For titration, the user of a hand-held syringe feeds its plunger slowly with one thumb. The thumb rolls this part, and a rubber tyre on it drives the plunger's slide by friction. Sizes are from the axle's centre.

- Slide: a steel strip 2 mm thick, with its lower edge 5.25 mm above the centre. Only the tyre may touch it.
- Tyre: an O-ring, 8 mm inside and 1.5 mm thick, to be squeezed by 0.3 mm against that edge.
- Axle: a 1.5 x 8 mm grooved pin that turns with the part in notches of the housing.
- Housing: a slot 5.4 mm wide, closed 7 mm ahead of the centre and open to the rear, where the thumb reaches in.
- The slide resists with up to 5 N.
- A 1 mm roll of the thumb should deliver no more than 0.4 µL; the syringe gives 0.419 µL per millimetre.
- Fingers, ethanol wipes, room temperature. Make 2,000 a year.

The tyre's seat follows from the squeeze: 5.25 + 0.3 - 1.5 = 4.05 mm radius. The seat is 1.6 mm wide, which keeps the 1.5 mm cord upright. From 4.75 mm radius outward the groove widens to 2.8 mm, so the slide runs between the rims with 0.4 mm on each side.

The thumb rolls the rims, at 6.4 mm radius. This is larger than the driving radius, so 1 mm of thumb moves the slide 5.25 / 6.4 = 0.82 mm and delivers 0.34 µL. It also lowers the effort: 5 N at the slide is 4.1 N at the rim. Smooth rims wouldn't do, though: at a friction of about 0.4 the thumb would have to press with 10 N to pull that much. Both rims therefore have a straight knurl, whose ridges catch the skin. It has 0.5 mm pitch, is 0.2 mm deep and measures 12.8 mm over its crests, and is rolled before the groove is cut so that it can't bend them. Whether the tyre grips well enough is to be tested. The rims clear the slot's front by 0.6 mm, and a width of 5 mm leaves 0.2 mm a side.

The groove would be an undercut in a mould. At 2,000 a year, turning from aluminium bar is simpler, and the 1.1 mm rims stay stiff. Groove and bore are cut true to each other, as an eccentric tyre would vary its squeeze. The wheel is anodised.

CAD program (OpenSCAD, mm):

```openscad
// Thumbwheel.

$fn = 96;

WHEEL_D = 12.8;
WHEEL_W = 5;
AXLE = 1.5;
// radius and half width of the groove's two steps
TYRE_SEAT = [4.05, 0.8];
RIM_GAP = [4.75, 1.4];
// straight knurl of 0.5 mm pitch on both rims, rolled before the groove is cut
KNURL_TEETH = 80;
KNURL_DEPTH = 0.2;

// half section as [r, z]
section = [
    [AXLE / 2, WHEEL_W / 2],
    [WHEEL_D / 2, WHEEL_W / 2],
    [WHEEL_D / 2, RIM_GAP[1]],
    [RIM_GAP[0], RIM_GAP[1]],
    [RIM_GAP[0], TYRE_SEAT[1]],
    [TYRE_SEAT[0], TYRE_SEAT[1]],
    [TYRE_SEAT[0], -TYRE_SEAT[1]],
    [RIM_GAP[0], -TYRE_SEAT[1]],
    [RIM_GAP[0], -RIM_GAP[1]],
    [WHEEL_D / 2, -RIM_GAP[1]],
    [WHEEL_D / 2, -WHEEL_W / 2],
    [AXLE / 2, -WHEEL_W / 2]
];

difference() {
    rotate_extrude()
        polygon(section);
    // the knurl's V grooves; its crests stay at WHEEL_D
    linear_extrude(height = WHEEL_W + 1, center = true)
        for (k = [0 : KNURL_TEETH - 1])
            rotate(360 / KNURL_TEETH * (k + 0.5))
                translate([WHEEL_D / 2, 0])
                    rotate(45)
                        square(sqrt(2) * KNURL_DEPTH, center = true);
}
```
